One flank of a robot forearm has a belt drive and a hand hole that need a common, sealed lid. Measured back from the wrist's bend axis, the hand hole runs from 265 to 480 mm and is 80 mm high; the belt room runs from 228 mm behind the axis to 43.5 mm ahead of it. Two pulleys with 36 mm flanges, one on the axis and one 172 to 178 mm behind it, stand 3.2 mm proud of the gasket. M4 threads lie at 30, 145, 260, 375 and 493 mm, each 50 mm above and below the centre line, and two more on a 50 mm radius, 32° either side of straight ahead. It meets dust and spatter, and 100 are needed yearly.

One lid over both openings needs one gasket and one joint face. It is 555 mm long and 112 high, with a round end of 56 mm radius about the bend axis. That leaves 12.5 mm of land round the belt room.

I cast it in sand from A356, 8 mm thick, with a 4 mm rounded edge, and mill the joint face.

The pulleys need room behind the face. A pocket 5 mm deep and 40 wide clears them by 1.8 mm endways and 2 mm round their flanges, over the whole belt adjustment. It leaves a 3 mm wall, which carries no load.

Twelve screws hold the lid down. Their 14 mm seats are 5 mm deep, so the M4 heads stay below the skin.

The model, in CadQuery:

```python
"""Belt cover. x runs forward along the forearm, with the wrist's bend axis at x = 865, y = 0; the joint face lies on z = 0 and the outside faces +z."""

from math import cos, degrees, radians, sin
import cadquery as cq


def grid(us, vs):
    return [(u, v) for u in us for v in vs]


CLEARANCE = {3: 3.4, 4: 4.5, 5: 5.5, 6: 6.6, 8: 9, 10: 11, 12: 13.5, 16: 17.5, 20: 22}
DRAFT = 0.02

FOREARM = 865
BELT_PITCH = 5
BELT_LENGTH = {"J5": 650, "J6": 450}
PULLEY_TEETH = 20
PULLEY_FLANGE_D = 36
FAR_COVER_X = 365
SIDE_COVER_T, SIDE_COVER_R, SIDE_COVER_EDGE, SIDE_SCREW_R, SIDE_SCALLOP = 8, 56, 4, 50, (14, 3)
TIP_SCREWS = [(FOREARM + SIDE_SCREW_R * cos(radians(a)), SIDE_SCREW_R * sin(radians(a))) for a in (-32, 32)]
FAR_SCREWS = grid((372, 490, 605, 720, 835), (-SIDE_SCREW_R, SIDE_SCREW_R)) + TIP_SCREWS
MOTOR_X = {axis: FOREARM - (length - PULLEY_TEETH * BELT_PITCH) / 2 for axis, length in BELT_LENGTH.items()}
TAKE_UP = 3


def side_cover_casting(start):
    """A cover of the forearm as it is cast."""
    r = SIDE_COVER_R
    return (
        cq.Workplane("XY")
        .moveTo(start + 7, -r)
        .lineTo(FOREARM, -r)
        .threePointArc((FOREARM + r, 0), (FOREARM, r))
        .lineTo(start + 7, r)
        .radiusArc((start + 1, r - 6), -6)
        .lineTo(start + 1, 6 - r)
        .radiusArc((start + 7, -r), -6)
        .close()
        .extrude(SIDE_COVER_T, taper=degrees(DRAFT))
        .faces(">Z")
        .edges()
        .fillet(SIDE_COVER_EDGE)
    )


room_start = MOTOR_X["J6"] - TAKE_UP
room_width = PULLEY_FLANGE_D + 4
BELT_COVER_ROOM = (
    cq.Workplane("XY", origin=((room_start + FOREARM) / 2, 0, 0))
    .slot2D(FOREARM - room_start + room_width, room_width)
    .extrude(5)
)

# Clearance holes; the screws' heads bear at the mouths.
scallop_d, scallop_floor = SIDE_SCALLOP
result = (
    side_cover_casting(FAR_COVER_X)
    .copyWorkplane(cq.Workplane("XY", origin=(0, 0, SIDE_COVER_T)))
    .pushPoints(FAR_SCREWS)
    .cboreHole(CLEARANCE[4], scallop_d, SIDE_COVER_T - scallop_floor)
    .cut(BELT_COVER_ROOM)
)
```
